A lidar on an outdoor robot leans forward by 10 degrees, but its round sunshade has to lie level. This part carries the shade on the lidar.

- The lidar's head is a plain cylinder 109 mm across. Only its top 20 mm may be touched; the scanning window begins below.
- The shade is an aluminium plate 3 mm thick with a 112 mm hole round the lidar's top. Its underside crosses the lidar's axis 22.3 mm above the window's upper edge.
- The lidar may not be drilled or clamped hard.
- A knock by hand on the shade's rim, 104 mm from the lidar's axis: 100 N.
- Sun and rain all year.
- 120 robots a year, one in each.

The lean is taken up by a short piece of tube with one square end and one end sawn at 10 degrees. The square end sits level with the window's upper edge, and the slanted one carries the shade. On the axis the tube is 22.3 mm long; at its outer face it grows from 12.2 mm at the back to 32.4 mm in front.

Drilling and clamping are ruled out, so it is glued. Tube is not round enough for an even glue line, and the bore is therefore machined to 109.4 mm, which leaves 0.2 mm a side. Even at its shortest the joint is over 12 mm high all round, more than 4,000 mm², so a knock on the rim means 100 / 4,000 + 10,400 / (4,000 × 27) = 0.12 MPa.

Outside it measures 115 mm, at least 1.5 mm beyond the shade's hole all round, so the plate has an edge to sit on and be welded to. 6061 suits that weld.

CAD program (CadQuery, mm):

```python
"""Cap band."""

import math
import cadquery as cq


def cos(degrees):
    return math.cos(math.radians(degrees))


LIDAR_D = 109
LIDAR_LEAN = 10
LIDAR_Z = 703
LIDAR_WINDOW = (20, 63)
BRIM_Z = 787
BAND_D = 115
BAND_BORE = LIDAR_D + 0.4

BAND_L = round((BRIM_Z - LIDAR_Z) / cos(LIDAR_LEAN) - LIDAR_WINDOW[1], 2)


def make_cap_band():
    above = (
        cq.Workplane("XY")
        .box(2 * BAND_D, 2 * BAND_D, BAND_D, centered=(True, True, False))
        .rotate((0, 0, 0), (1, 0, 0), -LIDAR_LEAN)
        .translate((0, 0, BAND_L))
    )
    return (
        cq.Workplane("XY")
        .circle(BAND_D / 2)
        .circle(BAND_BORE / 2)
        .extrude(2 * BAND_L)
        .cut(above)
    )


result = make_cap_band()
```
